A rotor with magnets glued to its outside needs an end stop for them at both ends, and somewhere to take weight off when it is balanced. One piece at each end of the core should do both jobs.

It sits on a ground journal of 22.03 mm, against the core's end face. The magnets' outside lies at 41.8 mm diameter, and glass tape is wound over magnets and end pieces together. At the rear the journal continues 3.5 mm past the core; at the front the piece also spaces the core 3 mm from a shaft collar.

Balancing may call for 15 g mm in either plane. The rotor turns at up to 4400 rpm. The magnets' field must not be shorted at their ends. Sixty thousand pieces a year.

Steel would bridge neighbouring magnets at their ends, so the ring is brass, which also has weight to give away. It is blanked from 3 mm sheet, which gives the spacing at the collar, and then bored, since a blanked hole is too rough for a press fit.

The bore is 21.99 mm, 0.04 tight on the journal, with a 0.5 mm chamfer on one side to start it. The outside is 41.8 mm, level with the magnets, so the tape runs over both without a step.

Balancing drills into the outer face. A flat-bottomed 5 mm hole, 2.5 deep, takes out 49 mm3 or 0.42 g. At a radius of 17 that is 7 g mm, so three holes side by side cover the 15 asked for.

CAD program (build123d, mm):

```python
"""Balance ring. The rotor is balanced by drilling into these."""

from build123d import *

LEAD = 0.5  # lead-in of the bore
STATOR_BORE = 43
AIR_GAP = 0.4
WRAP_T = 0.2
CORE_BORE, CORE_FIT, RING_FIT = 22, 0.03, 0.04  # the core's bore, and how tight core and ring sit on the ground journal
RING_T, RING_BORE = 3, CORE_BORE + CORE_FIT - RING_FIT
MAGNET_R = STATOR_BORE / 2 - AIR_GAP - WRAP_T
BASE = (Align.CENTER, Align.CENTER, Align.MIN)


def tube(outside, bore, length):
    with BuildPart(mode=Mode.PRIVATE) as ring:
        Cylinder(outside / 2, length, align=BASE)
        Hole(bore / 2)
    return ring.part


with BuildPart() as ring:
    add(tube(2 * MAGNET_R, RING_BORE, RING_T))
    chamfer(ring.edges().filter_by(GeomType.CIRCLE).group_by(Axis.Z)[0].sort_by(SortBy.RADIUS)[0], LEAD)

result = ring.part
```
